Two angular contact bearings carry the thrust of a vertical ball screw drive. This part holds their outer rings down in the bearing holder.

Heights are above the holder's top face.

- Holder: 54 mm boss with a 32 mm bore; its face may be tapped. A shim makes the outer rings meet the part
- Inside, turning at up to 5,520 rpm: a 25 mm lock nut up to 5 mm high, then a 26 mm coupling from 10 to 40 mm
- The coupling's lower cross pin, 24 mm long at 17.5 mm, must not work its way out
- The coupling's upper clamp screws must stay within reach; their recesses begin at 26 mm
- Thrust: 432 N at peak, either way
- 600 needed a year

It is a plain ring, so it is turned from 6061, drilled and anodised.

The 28 mm bore clears the coupling by 1 mm all round and still laps the 32 mm bearing rings by 2 mm, less a 0.5 mm chamfer. The outside matches the holder's 54 mm boss.

The height does a second job. At 24 mm the ring surrounds the lower cross pin, which can then shift only a little before it meets the bore. It also ends 2 mm below the recesses of the upper clamp screws, so a key still reaches them. The lower clamp screws are tightened before the ring goes on.

Four M3 screws on a 43 mm circle hold it. At peak thrust each carries 432 / 4 = 108 N, little for an M3. Their heads are sunk 4 mm.

CAD program (FreeCAD, mm):

```python
"""Lift retainer."""

import math
import FreeCAD as App
import Part
from FreeCAD import Vector

LEAD_IN = 0.5
LIFT_BOSS_D, RETAINER_L, RETAINER_PCD = 54, 24, 43
COUPLING_D = 26
DOWN = Vector(0, 0, -1)
CLEAR, SUNK = {3: 3.4, 4: 4.5, 5: 5.5, 10: 11}, {3: 6.5, 4: 8, 5: 10}


def polar(radius, angle, z=0):
    return Vector(radius * math.cos(math.radians(angle)), radius * math.sin(math.radians(angle)), z)


def circle_of(pcd, count, z, first=0):
    return [polar(pcd / 2, first + 360 * k / count, z) for k in range(count)]


# diameter, depth, points
RETAINER_HOLES = {
    "screws": (CLEAR[3], RETAINER_L, circle_of(RETAINER_PCD, 4, RETAINER_L, 0)),
    "screw heads": (SUNK[3], 4, circle_of(RETAINER_PCD, 4, RETAINER_L, 0)),
}


def drillings(*rows):
    """What these rows of holes take out of a piece."""
    return [Part.makeCylinder(d / 2, depth, point, DOWN) for d, depth, points in rows for point in points]


def retainer_profile():
    """The half section of a round piece. Corners that stand out get a lead-in."""
    outer = LIFT_BOSS_D / 2
    inner = (COUPLING_D + 2) / 2
    points = [
        Vector(outer - LEAD_IN, 0, 0),
        Vector(outer, 0, LEAD_IN),
        Vector(outer, 0, RETAINER_L - LEAD_IN),
        Vector(outer - LEAD_IN, 0, RETAINER_L),
        Vector(inner + LEAD_IN, 0, RETAINER_L),
        Vector(inner, 0, RETAINER_L - LEAD_IN),
        Vector(inner, 0, LEAD_IN),
        Vector(inner + LEAD_IN, 0, 0),
    ]
    return Part.Face(Part.makePolygon(points + points[:1]))


profile = retainer_profile()
holes = RETAINER_HOLES

piece = profile.revolve(Vector(0, 0, 0), Vector(0, 0, 1), 360)
piece = piece.cut(drillings(*holes.values())).removeSplitter()

result = piece
Part.show(result)
```
